Needed: 10.5 million tapered rollers a year, 21 for each trailer wheel bearing. Each rolls between an inner raceway of 9 degrees half angle and a cup raceway of 11.5 degrees, which share one apex on the bearing's axis. Along the inner raceway from that apex, the ground track runs from 179.55 to 194.15 mm and falls 0.015 mm at each end; a small rib stands at 178.65 mm, and a large rib, square to the raceway, at 195.2 mm. The large rib's face is usable from 0.6 to 1.9 mm above the raceway, and the roller's end slides on it in grease under 1.0 kN. In a kerb strike the flank carries 22.8 kN.

The two raceways fix the taper: half of 11.5 − 9 degrees, or 1.25 degrees a side. That makes the roller 8.5 mm thick at the large end and, at 16.2 mm long, 7.8 mm at the small end, with just under 0.4 mm left to the small rib.

Line contact at 22.8 kN over 14.6 mm gives about 4.0 GPa, so I use through-hardened 100Cr6, cold-headed from wire because of the numbers, then ground and polished. The flank is drawn straight but ground to fall 0.02 mm at each end, which eases the load toward the edges.

The large end is a sphere of 148 mm radius, 0.76 of the distance from apex to rib. It touches the rib 1.0 mm above the raceway, inside the usable band, and leaves a wedge for oil. A recess 4 mm across and 0.4 mm deep means only a ring of that end is ground. Both edges are rounded by 0.5 mm, so they stay out of the corners at the ribs.

The model, in CadQuery:

```python
"""Roller."""

from math import radians, tan
import cadquery as cq

CUP_ANGLE = 11.5
RACE_ANGLE = 9
RIB_REACH = 195.2  # from the apex to the large rib
ROLLER_LENGTH = 16.2
ROLLER_EDGE = 0.5
END_RADIUS = 0.76 * RIB_REACH  # spherical large end, which meets the rib 1 above the raceway
RECESS_D, RECESS_FLOOR_D, RECESS_DEPTH = 4, 3, 0.4  # in the large end
ROLLER_TAPER = (CUP_ANGLE - RACE_ANGLE) / 2


def roller_flank(z):
    """(r, z) on the roller's cone; z = 0 is the pole of its large end."""
    return (RIB_REACH - z) * tan(radians(ROLLER_TAPER)), z


def roller_end(r):
    """(r, z) on the roller's spherical large end."""
    return r, END_RADIUS - (END_RADIUS**2 - r**2) ** 0.5


large, small, recess = roller_end(roller_flank(0)[0]), roller_flank(ROLLER_LENGTH), roller_end(RECESS_D / 2)
roller = (
    cq.Workplane("XZ")
    .polyline([large, small, (0, ROLLER_LENGTH), (0, RECESS_DEPTH), (RECESS_FLOOR_D / 2, RECESS_DEPTH), recess])
    .threePointArc(roller_end((recess[0] + large[0]) / 2), large)
    .close()
    .revolve(360, (0, 0), (0, 1))
    .edges("%CIRCLE")
    .filter(lambda e: small[0] - 0.1 < e.radius() < large[0] + 0.1)
    .fillet(ROLLER_EDGE)
)

result = roller
```
